Where a supply cable leaves an outdoor actuator, something must seal the opening, hold the cable and stop it from kinking.

- Cable: round, 5.4 mm, with a TPE sheath.
- Opening: a notch 8 mm wide with a round end, centred 5.2 mm from the joint face of a cast cover and open toward that face. The mating casting closes it with a 1 mm rim and, inside that, a foam gasket that stands 0.5 mm proud until squeezed.
- Wall at the notch: 2.3 mm thick, curved at 19.75 mm outside radius about an axis square to the cable. That is at the joint face; from there the wall leans inward by 2° of draft.
- The cover's floor lies 9.5 mm from the joint face, inside, and meets the wall in a 0.8 mm radius; its outer edge is at 12 mm.
- Outside, the cable's support may reach 18 mm from the wall; the cable runs on freely.
- The cable is tugged and bent by hand during installation.
- IP54, −30 to +70 °C.
- The cable is laid in before the cover closes. 50,000 a year.

A separate grommet would leave a leak path along the cable and could slip. I mould this one in TPE straight onto the sheath, which is TPE too, so the two bond.

The neck is 0.3 mm larger than the notch all round. That squeezes about a fifth of its 1.6 mm wall when the castings close. A 1.7 mm flange outside and a 1.2 mm lip inside trap the 2.3 mm wall in a 2.5 mm groove, so a tug goes into the casting. The wall's lean, 0.3 mm over the lip's height, takes up the play. The flange laps 2.4 mm over the joint, and the lip is cut off at 8.6 mm to clear the cover's floor.

Outside, the sleeve tapers from 9.6 to 8.6 mm and ends 12.5 mm from the wall. Four slots, 1.2 mm wide and at 2.4 mm pitch, let it bend gradually. Each leaves a 6.6 mm core and two webs 4 mm wide. By turns, the webs point in the mould's opening direction and square to it. The mould's halves draw clear of both kinds, so the slots need no slides.

At each slot, the sleeve is three times as stiff in the plane of the webs as across it (second moment about 200 against 66 mm⁴). If all the webs pointed in the mould's opening direction, the sleeve as a whole would be about twice as stiff square to the joint face as parallel to it, and a cable bent that way could kink at the sleeve's end. With every other pair turned by 90°, each way of bending meets two stiff slots and two soft ones. So the sleeve bends alike both ways, and square to the joint face half as far again as with all four pairs in line.

CAD program (CadQuery, mm):

```python
"""Strain relief. Moulded over the cable's sheath. Its origin lies where the axis of the wall's curve meets the cover's joint face; Z points toward the cover's floor, and the cable leaves along +Y."""

import cadquery as cq

BOX_W = 39.5
COVER_DEPTH = 12
BOX_WALL = 2.3
COVER_FLOOR = 2.5
CABLE_D = 5.4
BOOT_AT = 5.2
BOOT_FLANGE_W, BOOT_FLANGE_T, BOOT_LAP, BOOT_CORNER, BOOT_EDGE = 12, 1.7, 2.4, 1.2, 0.6
BOOT_D, BOOT_TIP_D, BOOT_L, BOOT_SLOTS, BOOT_SLOT_W, BOOT_SLOT_PITCH = 9.6, 8.6, 12.5, 4, 1.2, 2.4
BOOT_WEB, BOOT_SLEEVE_D = 4, 6.6  # what the slots leave standing
BOOT_NOTCH_W, BOOT_LIP_W, BOOT_LIP_T = 8, 11.4, 1.2
BOOT_SQUEEZE = 0.3  # the neck is so much larger than its notch all round, a fifth of its wall


def boot_tongue(width, foot):
    """A round-ended tongue that runs out through the cover's wall along +Y."""
    return (
        cq.Workplane("XZ")
        .moveTo(-width / 2, BOOT_AT)
        .lineTo(-width / 2, foot)
        .lineTo(width / 2, foot)
        .lineTo(width / 2, BOOT_AT)
        .threePointArc((0, BOOT_AT + width / 2), (-width / 2, BOOT_AT))
        .close()
        .extrude(-BOX_W)
    )


def ring(inside, outside, length):
    return cq.Workplane("XY").circle(outside / 2).circle(inside / 2).extrude(length)


def layer(width, foot, low, high):
    wall = ring(2 * low, 2 * high, 3 * COVER_DEPTH).translate((0, 0, -COVER_DEPTH))
    return wall.intersect(boot_tongue(width, foot))


outer, inner = BOX_W / 2, BOX_W / 2 - BOX_WALL - 0.2
root = outer + BOOT_FLANGE_T - 1
tip = outer + BOOT_L

# flange outside, neck in the wall's notch, lip inside
boot = layer(BOOT_FLANGE_W, -BOOT_LAP, outer, outer + BOOT_FLANGE_T)
boot = boot.edges("|Y").edges("<Z").fillet(BOOT_CORNER)
boot = boot.faces(">Y").edges().fillet(BOOT_EDGE)
boot = boot.union(layer(BOOT_NOTCH_W + 2 * BOOT_SQUEEZE, -BOOT_SQUEEZE, inner, outer))
boot = boot.union(layer(BOOT_LIP_W, 0, inner - BOOT_LIP_T, inner))

# clears the cover's floor
boot = boot.cut(
    cq.Workplane("XY", origin=(0, 0, COVER_DEPTH - COVER_FLOOR - 0.9)).circle(inner).extrude(COVER_FLOOR)
)

sleeve = cq.Solid.makeCone(
    BOOT_D / 2, BOOT_TIP_D / 2, tip - root, cq.Vector(0, root, BOOT_AT), cq.Vector(0, 1, 0)
)
boot = boot.union(cq.Workplane(obj=sleeve))
boot = boot.faces(">Y").edges().fillet(0.8)

# slots that let it bend, with every other one's webs turned by 90 degrees
for k in range(BOOT_SLOTS):
    plane = cq.Plane(
        origin=(0, tip - BOOT_SLOT_PITCH * (k + 1), BOOT_AT),
        xDir=[(1, 0, 0), (0, 0, 1)][k % 2],
        normal=(0, 1, 0),
    )
    webs = cq.Workplane(plane).rect(BOOT_WEB, 3 * BOOT_D).extrude(BOOT_SLOT_W, both=True)
    slot = (
        cq.Workplane(plane)
        .circle(BOOT_D)
        .circle(BOOT_SLEEVE_D / 2)
        .extrude(BOOT_SLOT_W / 2, both=True)
        .cut(webs)
    )
    boot = boot.cut(slot)

boot = boot.cut(cq.Workplane("XZ", origin=(0, 0, BOOT_AT)).circle(CABLE_D / 2).extrude(-tip))

result = boot
```
